- Purpose: support the front end of two battery packs in a drone's pod when it lands hard.
- Heights are from the ground, widths from the centreline.
- Above: a 3 mm plywood floor, 192 mm wide, underside at 115. The packs stand on it, centred 45 mm out on each side.
- At the sides: the pod's lower shell, 1 mm thick. Its inside is about 127 mm out at a height of 75.
- A seam tape, 20 wide and 0.4 thick, runs along each flank, centred at 109.
- Load: half of 5 kg at 20 g, so 490 N down, shared by the two packs.
- Nothing stands below the floor here, down to the belly.
- Dry, up to 40 °C beside the packs.
- Quantity: 150 a year.

The packs press between the flanks and nothing supports the floor from below, so this is a beam from shell to shell. It is laser-cut from 3 mm birch plywood and varnished.

Each pack brings 245 N at 45 mm, and the shell holds the beam at about 127 mm: 245 × 82 = 20 N m. The middle is 33.85 mm deep, which gives 573 mm³ and 35 MPa for the beam alone. The floor, bonded along its top, acts as a flange and lowers that.

Toward the flanks the beam deepens to 64 mm, with 24 mm radii at the change. This leaves 48 mm of edge to glue on each side under the seam tape: 245 N / (48 × 3) = 1.7 MPa in the joint. The upper corners are cut back to clear the tape. The web between the deep ends is left out to save weight.

CAD program (OpenSCAD, mm):

```openscad
// Battery frame. A beam from flank to flank under the packs' front ends.
//
// It lies flat here: x runs across from the centreline (the pod's y), y up from the ground (the pod's z), and z forward.

$fn = 96;
eps = 0.01;

POD_WALL = 1;
TAPE = [20, 0.4];  // glass tape inside the seams of the pod; cured on the lower half, it is the lip that locates the upper one
BOND = 0.15;       // glue line between a skin and what it is bonded to
FRAME_PLY = 3;
CREASE_Z = 116;
CREASE_PITCH = 1.2;
FLOOR_Z = 115;
FLOOR_HALF = 96;
FRAME_BEAM = 34;
BATTERY_FRAME_X = 320;

// The pod's lower half at the frame, inside its wall and glue line
RIDGE = 8;
HALF = 143 - POD_WALL - BOND - RIDGE;  // half width without the ridge
HIGH = 101.041;                        // from the parting to the keel
FULLNESS = 4.4433;
LEAN = 0.2;

x = BATTERY_FRAME_X;
depth = 64;

function crease(x) = CREASE_Z - x * tan(CREASE_PITCH);

// Half the width of the section, so far from its parting.
function flank(rise, ridge) =
    (HALF - LEAN * rise + ridge * exp(-rise / 12))
    * pow(max(1 - pow(rise / HIGH, FULLNESS), 0), 1 / FULLNESS);

// How far out the inside of the shell lies at the tape's edge, less the tape and some play
tape_rise = TAPE[0] / 2;
slope = flank(tape_rise, RIDGE) - flank(tape_rise + 1, RIDGE);
lip = flank(tape_rise, RIDGE) - 1.5 * POD_WALL * (norm([1, slope]) - 1) - TAPE[1] - 0.4;

// Points along the flank, from the parting to the keel, as half width and rise
fine = [for (k = [0:300])
    let (h = HIGH * pow(sin(0.3 * k), 2 / FULLNESS)) [flank(h, RIDGE - 0.8), h]];
run = [for (i = 0, s = 0; i <= 300;
            s = s + (i < 300 ? norm(fine[i + 1] - fine[i]) : 0), i = i + 1) s];
shares = [0, 0.03, 0.07, 0.12, 0.19, 0.28, 0.38, 0.48, 0.58, 0.68, 0.78, 0.89, 1];
last = len(shares) - 1;
knots = [for (s = shares)
    [for (j = [0, 1]) lookup(s * run[300], [for (i = [0:300]) [run[i], fine[i][j]]])]];

// A smooth cubic spline through the knots
steps = [for (i = [0:last - 1]) shares[i + 1] - shares[i]];
rates = [for (i = [0:last - 1]) (knots[i + 1] - knots[i]) / steps[i]];
bend = (rates[1] - rates[0]) / shares[2];
next_bend = (rates[2] - rates[1]) / (shares[3] - shares[1]);
start = rates[0] - shares[1] * bend + shares[1] * shares[2] * (next_bend - bend) / shares[3];

function relax(m, n) = n == 0 ? m : relax(
    [for (i = [0:last]) i == 0 || i == last ? m[i] :
        (3 * (rates[i - 1] / steps[i - 1] + rates[i] / steps[i])
         - m[i - 1] / steps[i - 1] - m[i + 1] / steps[i])
        / (2 / steps[i - 1] + 2 / steps[i])], n - 1);

tangents = relax([start, for (i = [1:last]) rates[i - 1]], 50);

function spline(i, t) =
    (1 + 2 * t) * pow(1 - t, 2) * knots[i] + t * pow(1 - t, 2) * steps[i] * tangents[i]
    + t * t * (3 - 2 * t) * knots[i + 1] + t * t * (t - 1) * steps[i] * tangents[i + 1];

arch = [for (i = [0:last - 1], j = [0:11]) spline(i, j / 12)];

// The room inside the pod, carried straight up past the parting
module room_section() {
    mid = crease(x + FRAME_PLY / 2);
    side = concat([[arch[0][0], FLOOR_Z + 10]], [for (p = arch) [p[0], mid - p[1]]]);
    polygon(concat(
        side,
        [[0, mid - HIGH]],
        [for (i = [len(side) - 1:-1:0]) [-side[i][0], side[i][1]]]
    ));
}

module panel(size, middle = [0, 0], radius = 0) {
    translate(middle)
        if (radius > 0)
            offset(r = radius) square([size[0] - 2 * radius, size[1] - 2 * radius], center = true);
        else
            square(size, center = true);
}

linear_extrude(height = FRAME_PLY)
    difference() {
        intersection() {
            room_section();
            panel([400, depth], [0, FLOOR_Z - BOND - depth / 2]);
        }
        // the seam's tape
        for (s = [-1, 1])
            panel([40, 50], [s * (lip + 20), crease(x) - TAPE[0] / 2 + 24.5]);
        panel([2 * FLOOR_HALF, 2 * (FLOOR_Z - FRAME_BEAM)], radius = 24);
    }
```
